A pneumatic cylinder tilts the frame of a slab lifter by pushing on a crank made of two equal cheeks; 200 cheeks are needed a year. They sit on a square steel hub, 55 x 55 mm with 9 mm corner radii, with 32 mm between them for a rod eye and its washers. Measured from the hub's axis with the frame upright, the 20 mm crank pin lies 112 mm in front and 66 mm below. The cylinder pushes with up to 6.0 kN, at the regulator's limit of 8 bar, shared by the pair, and the frame turns through 90°, so the force meets the crank at changing angles, square to it at worst.

Each cheek carries 3.0 kN. I cut it from 6 mm S355 plate by laser, since the whole shape is a flat outline.

The plate fits into the hub's lower front corner. It lies against the front and the underside and ends where the hub's other corner radii begin, so welds run on flat faces and round only the one corner. Because it doesn't surround the hub, it can be offered up from outside.

From 8 mm lands at the hub the edges run straight to a 28 mm radius round the pin. Close to the hub the arm is about 70 mm wide. With the push square to it, 3.0 kN x 95 mm = 285 N m gives 58 MPa there. The pin bears on 20 x 6 mm, or 25 MPa.

Welding pulls the two cheeks slightly out of line, so the 20 mm holes are reamed together afterwards. A hole cut at the full 20 mm would leave the reamer nothing to cut, so the laser cuts it at 19 mm. A core drill and the reamer then take the last 0.5 mm all round and open both cheeks to 20 mm in line. That is done after the welded crank is galvanised, as the zinc would close the holes on the 19.95 mm pin.

CAD program (OpenSCAD, mm):

```openscad
// Crank plate.

$fn = 192;

BEAM_W = 45;
HUB_W = 55;
HUB_H = 55;
HUB_WALL = 4;
HUB_R = 9;
HUB_Y = (HUB_W - BEAM_W) / 2 - HUB_WALL;  // the hub's axis lies 1 behind that of the beam inside it, from which CRANK_Y is measured
CRANK_Y = -111;
CRANK_Z = -66;
CRANK_T = 6;
CRANK_R = 28;
CRANK_LAND = 8;
PIN_PILOT = 19;  // the laser's hole; both cheeks are opened to 20 in line once the crank is welded and galvanised

pin = [CRANK_Y - HUB_Y, CRANK_Z];
flat = HUB_W / 2 - HUB_R;
out = HUB_W / 2 + CRANK_LAND;

// An outline that runs through the corners and round an eye.
module lug(corners, centre, radius) {
    hull() {
        polygon(corners);
        translate(centre) circle(radius);
    }
}

module rounded_rectangle(w, h, r) {
    offset(r = r) square([w - 2 * r, h - 2 * r], center = true);
}

linear_extrude(height = CRANK_T)
    difference() {
        lug([[flat, -out], [flat, flat], [-out, flat]], pin, CRANK_R);
        rounded_rectangle(HUB_W, HUB_H, HUB_R);
        translate(pin) circle(PIN_PILOT / 2);
    }
```
